A foil strip has to move on by one pocket for each quarter turn of this wheel. The strip is 15 mm wide, with pockets 7 mm long and 2.5 mm deep at an 11 mm pitch, facing the axis.

Measured forward from the housing's mid-plane, the wheel's acetal shaft has a shoulder at −6.25 mm. There it is 6.94 mm in diameter, and it narrows forward by 0.6 degrees a side. A fixed boss of 4.2 mm radius faces the wheel at 9.25 mm.

From the rear, a dog 55 degrees wide, between radii 4.9 and 8.2 mm, enters 1.25 mm past the wheel's end and must find room between the parts that hold the strip. An acetal lock grips the wheel's rim between −4.7 and 0 mm.

When the patient tears off used foil, the strip pulls with 20 N at 7 mm radius, or 140 N·mm. The wheel turns freely on the shaft. Plan for 2,000,000 a year, run dry without grease.

Four pitches of 11 mm make a circle of 7.0 mm radius, so four vanes of 6.8 mm radius carry the foil just inside its middle line.

Each vane is a 1.4 mm web that widens to a head of 28 degrees, 3.3 mm round the rim. It fits the 4 mm land between pockets. The gaps of 62 degrees hold a pocket and also admit the 55 degree dog.

The pockets hang to 4.5 mm from the axis. The hub is therefore only 4.35 mm in radius, a wall of 0.8 mm round the bore. The bore follows the shaft's taper with 0.16 mm of play on the diameter, and the taper doubles as draft.

The length is 15.3 mm, which leaves 0.15 mm to the front boss. PA6 is tough enough for the thin hub and runs dry against the acetal shaft and lock better than acetal on itself. The vanes are straight, so the wheel moulds along its axis without slides.

The model, in CadQuery:

```python
"""Index wheel."""

from math import cos, radians, sin
import cadquery as cq

play = 0.16
draft = 0.6
bearing_d = 6.8
vanes = 4
wheel_back = -6.2
wheel_front = 9.1
vane_r = 6.8
vane_t = 1.4
tip_angle = 28


def polar(r, angle):
    return (r * cos(radians(angle)), r * sin(radians(angle)))


journal = (bearing_d - play) / 2

long, bore = wheel_front - wheel_back, journal + 0.15 + play / 2

# the vanes' heads fill the lands between the pockets
side = [(0, -vane_t / 2), (vane_r - 2, -vane_t / 2), polar(vane_r - 1.3, -tip_angle / 2), polar(vane_r + 1, -tip_angle / 2)]
outline = side + [(x, -y) for x, y in reversed(side)]
profile = (
    cq.Sketch()
    .parray(0, 0, 360, vanes)
    .polygon(outline + outline[:1])
    .reset()
    .circle(vane_r, mode="i")
    .circle(bore + 0.8)
    .clean()
)

back = cq.Workplane("XY", origin=(0, 0, wheel_back))
piece = back.placeSketch(profile).extrude(long, taper=draft)
piece = piece.cut(
    cq.Workplane("XY", origin=(0, 0, wheel_back)).circle(bore).extrude(long, taper=draft)
)

result = piece
```
